This part carries the hinge of an eyelash curler's squeeze lever on the tool's handle. Take the fork of the handle as datum, x forward and z up the handle.

- The handle is two 2.4 mm steel wires side by side, touching, 4.8 mm wide together. They start to spread 2.2 mm below the fork, and a grip begins 29 mm below it.
- Hinge axis: x = 14.7, z = 3.1 mm, across the tool.
- The lever is 4.8 mm wide and swings 38.5 degrees. It must not wander sideways.
- The hinge pin is 2.2 mm thick, stepping down to 1.6 mm for its last 0.8 mm, where it is fastened.
- A spring coil, 8.9 mm across and 3.9 mm wide, hangs at x = 12, z = -4.2 mm and must stay free.
- The pin pushes down and back with about 85 N.
- The joint to the handle must not slip. The air is damp.
- We need 500,000 a year.

The hinge needs support on both sides of the lever and a firm hold on two round wires. One folded strip gives both: 0.8 mm DC01, blanked, pierced and bent in a progressive die.

The middle of the strip wraps the wires as a collar, from 4.8 to 14.3 mm below the fork, where they still lie together. It necks in at 35 degrees past their widest line, so it hooks round them. Crimping closes it and spot welds stop it slipping. It is chrome plated after welding.

The sides then step out into two cheeks 5 mm apart. That leaves 0.1 mm on each side of the lever and room for the coil. The cheeks sweep up to round ears of 3.5 mm radius. One ear has a 2.3 mm hole for the pin's body and the other a 1.7 mm hole for its step, so the second ear can be clamped against the pin's shoulder.

CAD program (FreeCAD, mm):

```python
"""Bracket."""

from math import asin, atan2, cos, hypot, radians, sin, sqrt, tan

import FreeCAD as App
import Part
from FreeCAD import Vector

WIRE = 2.4
BRACKET_T, BRACKET_BEND = 0.8, 0.5
COLLAR_TOP, COLLAR_BOTTOM = -4.8, -14.3
NECK, NECK_FLAT, CHEEK_GAP = 35, 0.9, 5
PIVOT_X, PIVOT_Z, EAR_R = 14.7, 3.1, 3.5
CHEEK_FRONT, CHEEK_SWEEP, THROAT_X, THROAT_R = 15.6, 9, 9.3, 3.5
EAR_HOLES = {-1: 2.3, 1: 1.7}
CHEEK_Y = CHEEK_GAP / 2 + BRACKET_T


def line(start, end):
    return Part.LineSegment(start, end).toShape()


def tangent_arc(start, tangent, end):
    """Arc that leaves start along the unit vector tangent and stops at end."""
    chord = end - start
    to_middle = tangent + chord / chord.Length
    middle = start + to_middle * (chord.Length / to_middle.Length**2)
    return Part.Arc(start, middle, end).toShape()


def polar(length, angle):
    return Vector(length * cos(radians(angle)), length * sin(radians(angle)), 0)


def collar_bends():
    """From the middle of the collar's back: (flat, angle, inside radius). It wraps the wire, necks in, and steps out to the cheek."""
    a = radians(NECK)
    neck_y = WIRE / 2 * (1 + cos(a)) - NECK_FLAT * sin(a)
    step = (CHEEK_GAP / 2 - neck_y - BRACKET_BEND * (1 - cos(a))) / sin(a)
    return [(WIRE / 2, 90 + NECK, WIRE / 2), (NECK_FLAT, -2 * NECK, BRACKET_BEND), (step, NECK, BRACKET_BEND)]


def collar_half(offset):
    """Half of the space within the sheet's inner face (offset 0) or outer face (offset BRACKET_T)."""
    start = Vector(-WIRE / 2 - offset, 0, 0)
    edges, point, heading = [], start, 90
    for flat, angle, radius in collar_bends():
        r = radius + (offset if angle > 0 else BRACKET_T - offset)
        chord = 2 * r * sin(radians(abs(angle) / 2))
        bend_start = point + polar(flat, heading)
        bend_end = bend_start + polar(chord, heading - angle / 2)
        edges.append(line(point, bend_start))
        edges.append(tangent_arc(bend_start, polar(1, heading), bend_end))
        point = bend_end
        heading -= angle
    far = Vector(PIVOT_X + 2 * EAR_R, point.y, 0)
    far_middle = Vector(far.x, 0, 0)
    edges += [line(point, far), line(far, far_middle), line(far_middle, start)]
    face = Part.Face(Part.Wire(edges))
    face.translate(Vector(0, 0, 2 * COLLAR_BOTTOM))
    return face.extrude(Vector(0, 0, -4 * COLLAR_BOTTOM))


def cheek_outline():
    """Side view of the cheek, drawn in XY and stood up into XZ."""
    dx, dz = PIVOT_X - THROAT_X, PIVOT_Z - COLLAR_TOP
    lean = atan2(dx, dz) - asin(EAR_R / hypot(dx, dz))
    ear = Vector(PIVOT_X - EAR_R * cos(lean), PIVOT_Z + EAR_R * sin(lean), 0)
    throat = THROAT_R * tan((radians(90) - lean) / 2)
    throat_start = Vector(THROAT_X - throat, COLLAR_TOP, 0)
    throat_end = Vector(THROAT_X + throat * sin(lean), COLLAR_TOP + throat * cos(lean), 0)

    # the small fillet between the ear and the front of the cheek
    reach = EAR_R + BRACKET_T
    fillet_x = CHEEK_FRONT + BRACKET_T - PIVOT_X
    fillet_z = -sqrt(reach**2 - fillet_x**2)
    ear_end = Vector(PIVOT_X + fillet_x * EAR_R / reach, PIVOT_Z + fillet_z * EAR_R / reach, 0)
    fillet_end = Vector(CHEEK_FRONT, PIVOT_Z + fillet_z, 0)

    back_bottom = Vector(-WIRE, COLLAR_BOTTOM, 0)
    back_top = Vector(-WIRE, COLLAR_TOP, 0)
    sweep_start = Vector(CHEEK_FRONT, COLLAR_BOTTOM + CHEEK_SWEEP, 0)
    sweep_end = Vector(CHEEK_FRONT - CHEEK_SWEEP, COLLAR_BOTTOM, 0)

    face = Part.Face(Part.Wire([
        line(back_bottom, back_top),
        line(back_top, throat_start),
        tangent_arc(throat_start, Vector(1, 0, 0), throat_end),
        line(throat_end, ear),
        Part.Arc(ear, Vector(PIVOT_X, PIVOT_Z + EAR_R, 0), ear_end).toShape(),
        tangent_arc(ear_end, Vector(fillet_z / reach, -fillet_x / reach, 0), fillet_end),
        line(fillet_end, sweep_start),
        tangent_arc(sweep_start, Vector(0, -1, 0), sweep_end),
        line(sweep_end, back_bottom),
    ]))
    face.rotate(Vector(0, 0, 0), Vector(1, 0, 0), 90)
    return face


half = collar_half(BRACKET_T).cut(collar_half(0))
bracket = half.fuse(half.mirror(Vector(0, 0, 0), Vector(0, 1, 0))).removeSplitter()

cheek = cheek_outline()
cheek.translate(Vector(0, -2 * CHEEK_Y, 0))
bracket = bracket.common(cheek.extrude(Vector(0, 4 * CHEEK_Y, 0)))
for side, hole in EAR_HOLES.items():
    bracket = bracket.cut(
        Part.makeCylinder(hole / 2, 2 * CHEEK_Y, Vector(PIVOT_X, 0, PIVOT_Z), Vector(0, side, 0))
    )

result = bracket.removeSplitter()
Part.show(result)
```
